- Carries two driven wheels and a bevel gear in a toy robot's turret.
- Datum: the middle of the turret, on the axle's axis, x to the right.
- Bearings: plastic bores of 2.2 mm in two walls, from |x| = 6.1 to about 7.5 mm.
- Wheels: blind bores of 1.98 mm, 6 mm deep, hubs starting at x = ±8; tyres centred at ±13.
- Bevel gear: bore 2.98 mm, from x = -2 to 5.4. It is pressed on from the left, before the wheels. Its teeth push it to the right with about 4 N at stall, and its back must not rub on the wall.
- Every pressed piece needs a stop.
- Loads: 110 N shared by the wheels when a palm presses right above the turret; torque 61 mN·m at stall.
- About 130 rpm, greased. 200,000 needed yearly.

Everything that is pressed on needs a stop, yet the gear has to pass one end. So the axle is 3 mm in the middle and 2 mm at the ends: the gear's 2.98 mm bore slips over the left end and grips only the middle. It is cold-headed in C45, with both ends extruded and a flange upset.

- The flange, 4.2 mm across and 0.6 mm thick, stops the gear at x = 5.4 and takes its thrust against the wall.
- The left shoulder at x = -5.9 and the flange leave 0.3 mm of end play in all.
- The axle is 28 mm long, so each wheel stops when the end bottoms in its bore.
- Pressed down, each end carries 55 N about 6.2 mm outside the middle of its bearing: 32 × 55 × 6.2 / (π × 2³) = 434 MPa. At that the axle may bend, so it must be tested.
- Knurls lie only under wheels and gear; the bearings stay smooth.

The part in OpenSCAD (millimetres):

```openscad
// Axle, drawn along z: its z is the brief's x, from the same origin. The knurls under both wheels and the bevel gear are not drawn.

$fn = 96;
eps = 0.01;

PLAY = 0.2;  // running clearance in moulded parts
LEAD_IN = 0.3;
SHAFT_D = 2;
SHANK_D = 3;
BEVEL_BACK = 6;
BEVEL_STOP = 5.4;
THRUST_D = 4.2;  // the axle's flange behind its bevel: it bears on the turret, and keeps the bevel's gate 0.6 off it
WHEEL_X = 8;
WHEEL_BORE_L = 6;
AXLE_END = WHEEL_X + WHEEL_BORE_L;
CHEEK_X0 = BEVEL_BACK + PLAY / 2;

// Thin chamfered ends, and a thick middle between the shoulders low and high; a flange reaches from that place to high.
module shaft(start, low, high, end, flange) {
    r = SHAFT_D / 2;
    shank = SHANK_D / 2;
    rotate_extrude()
        polygon([
            [0, start], [r - 0.2, start], [r, start + LEAD_IN], [r, low],
            [shank, low], [shank, flange], [THRUST_D / 2, flange], [THRUST_D / 2, high],
            [r, high], [r, end - LEAD_IN], [r - 0.2, end], [0, end]
        ]);
}

shaft(-AXLE_END, PLAY - CHEEK_X0, BEVEL_BACK, AXLE_END, BEVEL_STOP);
```
